Four of these pieces join the drive axle of a tracked undercarriage to its frame, so 800 are needed a year. Measured from the piece's centre, a cast axle foot 50 mm wide, 148 high and 18 thick lies on one face, held by two M12 × 35 bolts at 57 mm above and below; on the other face a frame tube ends, 40 mm wide and 61 high, also centred. The axle tries to tip each foot with 500 N m about a horizontal line across it, and can pull it off with up to 8 kN. The joint lives outdoors, and the axle must come off for repair with access from the foot's side only.

Access from one side means that the threads belong in this piece. It is S355 plate, laser-cut to the foot's own 50 × 148 mm with 8 mm corners, then drilled and tapped M12 at 57 mm each way.

At 15 mm thick it gives the thread 1.25 diameters, and a 35 mm bolt through an 18 mm foot fills all of it.

The worst bolt takes 500 / 0.131 = 3.8 kN from the tipping, levered about the foot's far edge, and 4 kN from the pull. That 7.8 kN acts 26.5 mm beyond the frame tube, which makes 207 N m on a modulus of 50 × 15² / 6 = 1,875 mm³: 110 MPa, under a third of yield.

The tube's edge lies 20 mm from each hole, but its sides lie only (50 − 40) / 2 = 5 mm from the pad's edges. That leaves room all round for a fillet weld of 3 mm throat, whose legs are 4.2 mm.

The model, in CadQuery:

```python
"""Axle pad."""

import cadquery as cq

FOOT_W = 50
FOOT_H = 148
FOOT_BOLT = 12
FOOT_BOLT_Y = 57
PAD_T = 15

result = (
    cq.Workplane("XY")
    .rect(FOOT_W, FOOT_H)
    .extrude(PAD_T)
    .edges("|Z")
    .fillet(8)
    .faces(">Z")
    .workplane(origin=(0, 0, PAD_T))
    .pushPoints([(0, way * FOOT_BOLT_Y) for way in (-1, 1)])
    .hole(FOOT_BOLT)
)
```
